- Holds the stator and front bearing of a direct-drive motor used on three camera axes. On two of them it also gives the end stops and a locking point.
- Datum: front face, z = 0, output forward. Angles run from +x toward +y.
- Stator: 85 mm outside, z = -38 to -15, bonded in. Its windings reach z = -10.5 inside 80 mm diameter.
- Rotor: turns inside the stator, 52 mm across up to z = -14, 42 mm up to z = -12.6 and 29.2 mm up to z = -9.
- Bearing: 42 × 9 mm, z = -9 to 0, pushed rearward.
- A 56 mm output flange turns from z = 1.
- Rear cover: 85 mm spigot, meeting the housing at z = -47, with six M3 screws on a 90.5 mm circle, the first at 0°.
- Carriers have bores of 96.1 to 96.2 mm, the longest up to z = -34.
- Stops: a 12 mm rubber buffer circles at 37 mm radius, z = -4 to 0.5, and needs 52.5° either way of 180°. Peak torque 8 N m.
- Locks: a radial M4 screw at 324°, z = -2.5; and an M6 screw parallel to the axis, at 279° and 40 mm radius, which comes from the front and reaches z = -4.
- 60 a year.

Bearing and stator must share one axis, so this is a turned part in 6061. It is turned from both ends, the second time held on its finished outside.

The stator bore is 85.05 mm, which leaves a thin bond line, and a 1 mm ledge at z = -15 sets its depth. The bearing seat is 41.98 mm, with a 3 mm shoulder behind it to take the rearward push.

At the rear the outside is 96 mm, to fit the carriers and give the six M3 threads metal, 11 mm deep. Further forward it drops to 89.6 mm, a 2.3 mm shell.

Lugs 5 mm high are milled on the front, between 32 and 44.8 mm radius. The buffer runs in a gap of 128°, which leaves it 54.7° either way. At 8 N m it pushes a lug with 8/0.037 = 216 N. Two radial slots, 4.5 and 6.5 mm wide, take the lock screws' tips.

The part in build123d (millimetres):

```python
"""Motor housing."""

from math import cos, hypot, radians, sin
from build123d import *

ROLL_CANT = 9
MOTOR_R = 48
STATOR_D = 85
MOTOR_L = 47
MOTOR_BOLT_R = 45.25
FRONT_BEARING_Z = -9
HEAD_SEAT = 41.98
HOUSING_R, BOSS_Z, LUG_R, LUG_H, LUG_GAPS = 44.8, -12, 32, 5, [(-26, 100), (116, 244), (290, 314)]
ROLL_LOCK = 324
ROLL_LOCK_D, TILT_LOCK_D = 4, 6  # the tilt lock reaches across the shaft's flange, and holds the motor's peak torque
WAY = {"x": Vector(1, 0, 0), "y": Vector(0, 1, 0), "z": Vector(0, 0, 1)}
WAY |= {"-" + name: -way for name, way in WAY.items()}
SKETCH_PLANE = {"x": Plane.YZ, "y": Plane.XZ, "z": Plane.XY}


def polar(r, angle):
    return r * cos(radians(angle)), r * sin(radians(angle))


def ring_of(count, r, start=0):
    return [polar(r, start + 360 * k / count) for k in range(count)]


def outline(*corners):
    """A polygon of corners (u, v), or (u, v, radius) where it is rounded."""
    face = Face(Wire.make_polygon([corner[:2] for corner in corners]))
    for u, v, radius in (corner for corner in corners if len(corner) == 3 and corner[2]):
        face = face.fillet_2d(radius, [min(face.vertices(), key=lambda vertex: hypot(vertex.X - u, vertex.Y - v))])
    return face


def slot(a, b, width):
    with BuildSketch(mode=Mode.PRIVATE) as sketch:
        SlotCenterPoint(((a[0] + b[0]) / 2, (a[1] + b[1]) / 2), b, width)
    return sketch.sketch


def pad(sketch, axis, a, b, mode=Mode.ADD):
    """Extrudes a sketch along an axis from a to b."""
    return extrude(sketch.moved(Pos(WAY[axis] * min(a, b)) * SKETCH_PLANE[axis].location), abs(b - a), dir=WAY[axis], mode=mode)


def cut(sketch, axis, a, b):
    pad(sketch, axis, a, b, Mode.SUBTRACT)


def turn(profile, axis="z", centres=((0, 0),), mode=Mode.ADD):
    """Revolves a profile of (radius, place along the axis) about each centre."""
    body = revolve(outline(*profile).moved(Plane.XZ.location), Axis.Z, mode=Mode.PRIVATE)
    places = [Plane(SKETCH_PLANE[axis].from_local_coords(centre), z_dir=WAY[axis]).location for centre in centres]
    return add([body.moved(place) for place in places], mode=mode)


def holes(d, centres, axis, a, b, sink=0):
    """Holes from a to b; sink is the diameter of a 90 degree countersink at a."""
    mouth = [(sink / 2, a), (d / 2, a + (sink - d) / 2 * (1 if b > a else -1))] if sink else [(d / 2, a)]
    turn([(0, a), *mouth, (d / 2, b), (0, b)], axis, centres, Mode.SUBTRACT)


def tube(outer, inner, a, b):
    turn([(inner / 2, a), (outer / 2, a), (outer / 2, b), (inner / 2, b)])


bore, seat = STATOR_D / 2 + 0.025, HEAD_SEAT / 2
with BuildPart() as lugs:
    tube(2 * HOUSING_R, 2 * LUG_R, -LUG_H, 0)
    for a, b in LUG_GAPS:
        cut(outline((0, 0), polar(90, a), polar(90, (a + b) / 2), polar(90, b)), "z", -LUG_H, 0)
    for angle, d in ((ROLL_LOCK, ROLL_LOCK_D), (270 + ROLL_CANT, TILT_LOCK_D)):
        cut(slot((0, 0), polar(50, angle), d + 0.5), "z", -LUG_H, 0)
with BuildPart() as part:
    turn([(seat + 0.3, 0), (25, 0), (25, -LUG_H), (HOUSING_R, -LUG_H), (HOUSING_R, -31), (MOTOR_R, -34), (MOTOR_R, -MOTOR_L), (bore + 0.3, -MOTOR_L), (bore, 0.3 - MOTOR_L), (bore, -15),
          (41.5, -15), (41.5, FRONT_BEARING_Z), (24, FRONT_BEARING_Z), (24, BOSS_Z), (18.8, BOSS_Z), (18.8, FRONT_BEARING_Z), (seat, FRONT_BEARING_Z), (seat, -0.3)])
    add(lugs.part)
    holes(3, ring_of(6, MOTOR_BOLT_R), "z", -MOTOR_L, 11 - MOTOR_L)

result = part.part
```
